The crank room of a small pump is open at the back, and a mechanic works through that opening. This cover closes it. The origin is on the crank axis at the joint face, with z up and y sideways (mm).

- The housing's rim is 5 wide, inside an outline through (y, z) = (±35.5, ±46), (±52, ±28) and (±52.5, 0)
- M6 threads at y = ±46, z = ±39, in lugs of 5.5 radius
- The oil stands at z = 0 and must be visible from outside
- The floor of the oil room is at z = -41; the oil must drain there
- Sight glass: G3/4, 6 of thread, on a 32 x 26.5 flat gasket
- Drain plug: G1/4, 12 of thread, 21 flange, on a 13 x 2 O-ring
- Hot oil, vented, so no pressure
- 6,000 covers a year

With no pressure behind it, the cover needs only enough stiffness to keep its seal squeezed between four corner screws. A 4 mm plate die cast in A380 does that, and the bosses and ribs come free with the casting.

The outline follows the housing's rim and its lugs. The seal is a 2 mm O-ring cord in a groove 1.5 mm deep, so it is squeezed by a quarter. The groove lies between 1.6 and 4.4 mm from the edge, which keeps it on the 5 mm rim.

The sight glass sits at the centre, so the oil level is right when it stands halfway up the glass. Its boss is 7 mm high and takes the 6 mm thread.

The drain is at z = -33. Inside its thread the hole is 11.4 mm wide and reaches down to -38.7, which is 2.3 mm above the floor. That misses the brief: with the pump level, oil up to 2.3 mm deep stays behind. A drain 2.3 mm lower would have its thread down to -41.9, in the seal's groove, which starts at -41.6. So the pump must be tipped towards the drain to empty it. Its boss is 12 mm high to match the plug, with a counterbore 1.55 mm deep that squeezes the O-ring under the flange.

CAD program (CadQuery, mm):

```python
"""Rear cover, lying on its joint face: x runs sideways (the brief's y), y up (its z) and z out from the housing."""

from math import atan, degrees, radians, tan
import cadquery as cq

SIDES = (-1, 1)
STOCK = 0.5  # on the machined faces of die castings
GAUGE_TAP, DRAIN_TAP = (26.44, 1.814, 7), (13.16, 1.337, 12)  # G3/4 and G1/4
CASE_Y = 52.5
SIDE_Z = 28
ROOF_Y = 35.5
REAR_Z = 46
REAR_SCREW_Y = 46
REAR_SCREW_Z = 39
EAR_R = 5.5
REAR_SCREWS = [(a * REAR_SCREW_Y, b * REAR_SCREW_Z) for a in SIDES for b in SIDES]
COVER_T = 4
COVER_HOLE_D = 6.6
REAR_RING_INSET, REAR_GROOVE_W, REAR_GROOVE_DEPTH = 3, 2.8, 1.5
GAUGE_H, DRAIN_H = GAUGE_TAP[2], DRAIN_TAP[2]  # bosses, tapped through
GAUGE_BOSS_D, DRAIN_Z, DRAIN_BOSS_D, DRAIN_GLAND_D, DRAIN_GLAND_DEPTH = 36, -33, 24, 18.5, 1.55


def slope(angle):
    return tan(radians(angle))


def turned(*points):
    """A solid about Z from its half section of (radius, z)."""
    return cq.Workplane("XZ").polyline(points).close().revolve(360, (0, 0, 0), (0, 1, 0))


def doubled(half):
    """An outline from its right half."""
    return [*half, *[(-u, -v) for u, v in half]]


def case_outline(z=0):
    """The section of the crankcase at its rear face, drawn at height z."""
    side = CASE_Y - SIDE_Z * slope(1)
    points = doubled([(ROOF_Y, -REAR_Z), (side, -SIDE_Z), (CASE_Y, 0), (side, SIDE_Z), (ROOF_Y, REAR_Z)])
    return cq.Workplane("XY", origin=(0, 0, z)).polyline(points).close()


def ear(a, b):
    """A lug for a corner screw, below the joint face of the casting."""
    foot = REAR_SCREW_Z - 13
    return (
        cq.Workplane("XY", origin=(0, 0, -STOCK))
        .moveTo(a * (REAR_SCREW_Y + EAR_R + 0.25), b * foot)
        .lineTo(a * (REAR_SCREW_Y + EAR_R), b * REAR_SCREW_Z)
        .threePointArc((a * REAR_SCREW_Y, b * (REAR_SCREW_Z + EAR_R)), (a * (REAR_SCREW_Y - EAR_R), b * REAR_SCREW_Z))
        .lineTo(a * (REAR_SCREW_Y - EAR_R), b * foot)
        .close()
        .extrude(-1)
    )


def cored_hole():
    """The cast clearance hole of a cover screw."""
    return turned((0, -1), (COVER_HOLE_D / 2 + 0.3, -1), (COVER_HOLE_D / 2 - 0.05, COVER_T + 1), (0, COVER_T + 1))


def groove_edge(side):
    """The solid within the outer (1) or inner (-1) wall of the O-ring's groove."""
    return (
        case_outline()
        .offset2D(-(REAR_RING_INSET - side * REAR_GROOVE_W / 2), "intersection")
        .extrude(REAR_GROOVE_DEPTH)
        .edges("|Z")
        .filter(lambda e: abs(e.Center().y) > 1)
        .fillet(6 + side * REAR_GROOVE_W / 2)
    )


# the plate and its lugs share one outline, drafted as a whole
blank = case_outline(-STOCK).extrude(-1)
for a in SIDES:
    for b in SIDES:
        blank = blank.union(ear(a, b))
cover = blank.faces(">Z").extrude(COVER_T + STOCK, combine=False, taper=2)

# cooling ribs
ribs = (
    cq.Workplane("XY", origin=(0, 0, COVER_T))
    .pushPoints([(0, z) for z in (-18, -9, 0, 9, 18, 27)])
    .rect(2 * ROOF_Y + 4, 3)
    .extrude(2, taper=degrees(atan(0.5 / 2)))
)
cover = cover.union(ribs)

for z, d, tap in ((0, GAUGE_BOSS_D, GAUGE_TAP), (DRAIN_Z, DRAIN_BOSS_D, DRAIN_TAP)):
    boss = turned((0, 1), (d / 2 + 0.3, 1), (d / 2, tap[2] + STOCK), (0, tap[2] + STOCK))
    cover = cover.union(boss.translate((0, z, 0)))

# machined joint face and drain boss
cover = cover.intersect(cq.Workplane("XY").box(120, 120, DRAIN_H, centered=(True, True, False)))

cover = cover.cut(groove_edge(1).cut(groove_edge(-1)))
for y, z in REAR_SCREWS:
    cover = cover.cut(cored_hole().translate((y, z, 0)))

# gauge port
gauge_face = cq.Workplane("XY", origin=(0, 0, GAUGE_H))
cover = cover.cut(gauge_face.circle(GAUGE_BOSS_D / 2 + 1).extrude(1))
cover = cover.copyWorkplane(cq.Workplane("XY", origin=(0, 0, GAUGE_H))).hole(GAUGE_TAP[0])

# drain port
cover = cover.copyWorkplane(cq.Workplane("XY", origin=(0, DRAIN_Z, DRAIN_H))).cboreHole(
    DRAIN_TAP[0], DRAIN_GLAND_D, DRAIN_GLAND_DEPTH
)

result = cover
```
